Casing for a submersible sludge pump, 120 a year. Datums: shaft axis and sole plane, heights upward, angles anticlockwise from x.

The open impeller is 136 mm in diameter, with its vanes' lower edges at 16 and its back at 64. It turns anticlockwise at 2,900 rpm and needs 0.5 mm under the vanes, which a shim behind it sets at assembly. Sludge enters from below through an 80 mm hole. Three M10 bolts stand at radius 142, at −45°, 105° and 225°, on spacers 25 mm in diameter.

At height 82 the oil chamber lands with a 232 mm flange, a 150 mm pilot 9 mm long, and six M8 screws at radius 104, the first at 8°.

The outlet points along y, at x = 95 and height 42. Its face is at y = 130, for a 140 mm flange with 55 mm bore and four M10 at radius 55, at 45° to the vertical. The deck under the pump ends at y = 106 on that side, and the top edges of the arms beyond it lie at height −36.

Flow is 40 m³/h at up to 2 bar, with grit and 22 mm stones.

The casing is a closed, curved room with three machined interfaces, so it is sand-cast iron over a core.

The room is a drum set 7 and 4 mm off the shaft, so it widens from the tongue round to the outlet. The tongue's tip stands about 25 mm off the impeller, which lets a 22 mm stone through. The wall is 6 mm. At 2 bar its hoop stress is only 0.2 × 116 / 6 = 4 MPa, so casting and wear govern, not pressure.

A ring under the vanes is milled to height 15.5, which gives the 0.5 mm gap. Soles and cover seat are milled as well, so that all three heights agree.

The feet are solid columns 42 mm high, which the long bolts clamp straight onto the spacers. Pads inside the room keep the six M8 threads blind, so the sludge cannot leak up them. The outlet leaves tangentially and ends in the 140 mm flange, faced after casting. The flange hangs 28 mm below the soles, behind the deck's end and 8 mm above the arms.

The part in build123d (millimetres):

```python
"""Volute."""

import math
from build123d import *

LEFT, RIGHT, REAR, FRONT, UP, DOWN = (1, 0, 0), (-1, 0, 0), (0, 1, 0), (0, -1, 0), (0, 0, 1), (0, 0, -1)
ON_BASE, FROM_TOP = (Align.CENTER, Align.CENTER, Align.MIN), (Align.CENTER, Align.CENTER, Align.MAX)
COARSE = {3: 0.5, 4: 0.7, 5: 0.8, 6: 1, 8: 1.25, 10: 1.5, 12: 1.75, 16: 2}
CLEAR = {3: 3.4, 4: 4.5, 6: 6.6, 8: 9, 10: 11, 12: 13.5, 16: 17.5}
DRAFT = 1.5
SLOPE = math.tan(math.radians(DRAFT))
STOCK, SKIM = 2.5, 1.6  # on a casting's machined faces; at the thin edge of a drafted one


def polar(r, angle, centre=(0, 0)):
    return (centre[0] + r * math.cos(math.radians(angle)), centre[1] + r * math.sin(math.radians(angle)))


def ring(r, count, first=0):
    return [polar(r, first + 360 * k / count) for k in range(count)]


def through(points, z, d, depth, along=DOWN, **more):
    return [{"at": (*p, z), "along": along, "d": d, "depth": depth + 0.3 * d + 1, "open": depth, **more} for p in points]


def tapped(points, z, size, depth, blind=False, pitch=None, along=DOWN):
    """Threaded holes: depth is the full thread of a blind hole, or the wall of a through hole."""
    pitch = pitch or COARSE[size]
    core = math.ceil((size - pitch) * 10 - 0.01) / 10
    thread = depth if blind else depth + 2 * pitch
    return [{"at": (*p, z), "along": along, "d": core, "depth": thread + 2 * pitch + 0.3 * core, "tap": size, "tap_depth": thread, "pitch": pitch, **({} if blind else {"open": depth})} for p in points]


HOSE_X = 95
PUMP_TURN = 8
INLET_D = 80
PUMP_FEET = [polar(142, a) for a in (-45, 105, 225)]
VOLUTE_MID = 42
VOLUTE_R = 122
VOLUTE_HALF = 34
VOLUTE_WALL = 6
VOLUTE_CENTRE = (7, -4)
VOLUTE_TOP = 82
VOLUTE_BORE = 150
COVER_R = 116
OUTLET_BORE, OUTLET_D, OUTLET_Y, OUTLET_FLANGE, OUTLET_T = 55, 67, 130, 140, 14
COVER_BOLT_R, VOLUTE_SPIGOT, COVER_PAD_Z = 104, 13, 61
CUTWATER, SPIRAL = (93, 46), ((101, 100), (114, 150))  # radius and angle of the tongue's tip, 25 off the vanes, and of the wall that runs on from it
LAND_R, LAND_Z = 72, 15.5  # a milled land, 0.5 under the vanes; the impeller's shim sets the gap
OUTLET_BOLTS, COVER_BOLTS = ring(55, 4, 45), ring(COVER_BOLT_R, 6)
COVER_TAPS, FEET_HOLES = tapped(ring(COVER_BOLT_R, 6, PUMP_TURN), VOLUTE_TOP, 8, 11, True), through(PUMP_FEET, VOLUTE_MID, CLEAR[10], VOLUTE_MID)
OUTLET_TAPS = [h for x, z in OUTLET_BOLTS for h in tapped([(HOSE_X + x, OUTLET_Y)], VOLUTE_MID + z, 10, OUTLET_T + 1, along=FRONT)]


def outline(points, plane=Plane.XY):
    """A polygon; a third number rounds that corner."""
    flat = [p[:2] for p in points]
    if sum(a[0] * b[1] - a[1] * b[0] for a, b in zip(flat, flat[1:] + flat[:1])) < 0:
        flat.reverse()
    with BuildSketch(plane) as sketch:
        Polygon(*flat, align=None)
        for p in points:
            if len(p) == 3:
                fillet(sketch.vertices().sort_by_distance(p[:2])[0], p[2])
    return sketch.sketch


def half_section(points):
    return outline(points, Plane.XZ)


def drill(holes):
    """Cuts a table of holes; threads are plain, at their major diameter."""
    for h in holes:
        r, wide = h["d"] / 2, h.get("tap", h.get("ream", h["d"])) / 2
        if "open" in h:
            sink = h.get("countersink", 2 * wide) / 2
            shape = [(0, -0.01), (sink, -0.01), *([(wide, sink - wide)] if sink > wide else []), (wide, h["open"] + 0.01), (0, h["open"] + 0.01)]
        else:
            shape = [(0, 0), (wide, 0), *([(wide, h["tap_depth"]), (r, h["tap_depth"])] if "tap" in h else []), (r, h["depth"] - 0.6 * r), (0, h["depth"])]
        axis = Plane(h["at"], z_dir=h["along"])
        revolve(axis * half_section(shape), Axis(h["at"], h["along"]), mode=Mode.SUBTRACT)


def drawn_flange(shape, low, high):
    """A flange whose two faces lean away from the parting, so that its pattern draws along its own x, which stands upright in the casing."""
    reach = shape.bounding_box().max.X + 1
    low, high, lean = low - SKIM, high + SKIM, reach * SLOPE
    with BuildPart() as flange:
        extrude(Pos(0, 0, low - lean - 1) * shape, amount=high - low + 2 * lean + 2, dir=UP)
        extrude(outline([(-reach, low), (0, low - lean), (reach, low), (reach, high), (0, high + lean), (-reach, high)], Plane.XZ), amount=2 * reach, both=True, mode=Mode.INTERSECT)
    return flange.part


def disc(r):
    with BuildSketch() as sketch:
        Circle(r)
    return sketch.sketch


def volute_drum(inset):
    """The casing is a drum set off the shaft, so that its room widens from the cutwater to the outlet."""
    r, half = VOLUTE_R - inset, VOLUTE_HALF - inset
    with BuildPart() as drum:
        with BuildSketch(Plane((*VOLUTE_CENTRE, VOLUTE_MID), x_dir=RIGHT, z_dir=REAR)):
            with BuildLine():
                Polyline((r - half, half), (0, half), (0, -half), (r - half, -half))
                CenterArc((r - half, 0), half, -90, 180)
            make_face()
        revolve(axis=Axis((*VOLUTE_CENTRE, 0), UP))
    return drum.part


def volute_outside():
    low, top = -STOCK, VOLUTE_TOP + STOCK
    with BuildPart() as volute:
        add(volute_drum(0))
        revolve(half_section([(0, low), (60, low), (62, 12), (100, 26), (COVER_R - 3.5, VOLUTE_MID - 3), (COVER_R - 3, VOLUTE_MID), (COVER_R - 4.2, top), (0, top)]), Axis.Z)
        with BuildSketch(Plane((HOSE_X, 0, VOLUTE_MID), x_dir=LEFT, z_dir=UP)):  # the outlet and its flange
            add(outline([(0, -12), (24, -10), (OUTLET_D / 2 - 0.8, 14), (OUTLET_D / 2, OUTLET_Y - OUTLET_T - 6), (OUTLET_D / 2 + 6, OUTLET_Y - OUTLET_T + 2), (0, OUTLET_Y - OUTLET_T + 2)]))
        revolve(axis=Axis((HOSE_X, 0, VOLUTE_MID), REAR))
        add(Plane((HOSE_X, OUTLET_Y, VOLUTE_MID), x_dir=UP, z_dir=REAR) * drawn_flange(disc(OUTLET_FLANGE / 2), 2 * SKIM - OUTLET_T, 0))
        with Locations((HOSE_X - 54, OUTLET_Y - 23, VOLUTE_MID)):  # fills the wedge between drum and flange
            Sphere(18)
        with BuildSketch(Plane.XY.offset(VOLUTE_MID)):
            for x, y in PUMP_FEET:
                SlotCenterPoint((0.82 * x, 0.82 * y), (x, y), 28)
        extrude(amount=low - VOLUTE_MID, taper=DRAFT)
    return volute.part


def volute_room(reach=30):
    with BuildPart() as room:
        add(volute_drum(VOLUTE_WALL))
        revolve(half_section([(0, -reach), (INLET_D / 2 - 1, -reach), (INLET_D / 2, 16), (VOLUTE_BORE / 2 - STOCK, VOLUTE_MID), (VOLUTE_BORE / 2 - STOCK - 1.5, VOLUTE_TOP + reach), (0, VOLUTE_TOP + reach)]), Axis.Z)
        with BuildSketch(Plane((HOSE_X, 0, VOLUTE_MID), x_dir=LEFT, z_dir=UP)):
            add(outline([(0, -6), (19, -4), (OUTLET_BORE / 2 - 0.8, 16), (OUTLET_BORE / 2, OUTLET_Y - OUTLET_T), (OUTLET_BORE / 2, OUTLET_Y + reach), (0, OUTLET_Y + reach + 1)]))
        revolve(axis=Axis((HOSE_X, 0, VOLUTE_MID), REAR))
        with BuildSketch(Plane.XY.offset(COVER_PAD_Z)):  # pads keep the cover's threads blind
            for x, y in ring(COVER_BOLT_R, len(COVER_BOLTS), PUMP_TURN):
                SlotCenterPoint((1.15 * x, 1.15 * y), (x, y), 17)
        extrude(amount=VOLUTE_TOP - COVER_PAD_Z, taper=-5, mode=Mode.SUBTRACT)
        with BuildSketch(Plane.XY.offset(VOLUTE_MID - VOLUTE_HALF)) as cutwater:
            tip, throat, out = polar(*CUTWATER), HOSE_X - OUTLET_BORE / 2 - 2, VOLUTE_R + 2
            with BuildLine():
                ThreePointArc(tip, *(polar(*p) for p in SPIRAL))
                Polyline(polar(*SPIRAL[1]), (-out, out), (throat, out), tip)
            make_face()
            fillet(cutwater.vertices().sort_by_distance((*tip, 0))[0], 3)
        extrude(amount=2 * VOLUTE_HALF, mode=Mode.SUBTRACT)
        revolve(half_section([(INLET_D / 2 + 0.5, 8), (LAND_R, 8), (LAND_R - 1, LAND_Z + STOCK), (INLET_D / 2 + 1.5, LAND_Z + STOCK)]), Axis.Z, mode=Mode.SUBTRACT)
    return room.part


with BuildPart() as volute:
    add(volute_outside())
    add(volute_room(), mode=Mode.SUBTRACT)
    with Locations((0, 0, VOLUTE_TOP)):
        Cylinder(COVER_R + 2, 20, align=ON_BASE, mode=Mode.SUBTRACT)
        Cylinder(VOLUTE_BORE / 2, VOLUTE_SPIGOT, align=FROM_TOP, mode=Mode.SUBTRACT)
        Cone(VOLUTE_BORE / 2, VOLUTE_BORE / 2 + 1, 1, align=FROM_TOP, mode=Mode.SUBTRACT)
    with Locations((0, 0, LAND_Z)):
        Cylinder(LAND_R + 1, 10, align=ON_BASE, mode=Mode.SUBTRACT)
    Cylinder(INLET_D, 10, align=FROM_TOP, mode=Mode.SUBTRACT)
    with Locations(*[(0.9 * x, 0.9 * y) for x, y in PUMP_FEET]):
        Cylinder(50, 10, align=FROM_TOP, mode=Mode.SUBTRACT)
    with Locations(Plane((HOSE_X, OUTLET_Y, VOLUTE_MID), z_dir=REAR)):
        Cylinder(OUTLET_FLANGE / 2 + 2, 10, align=ON_BASE, mode=Mode.SUBTRACT)
    drill(COVER_TAPS + FEET_HOLES + OUTLET_TAPS)

result = volute.part
```
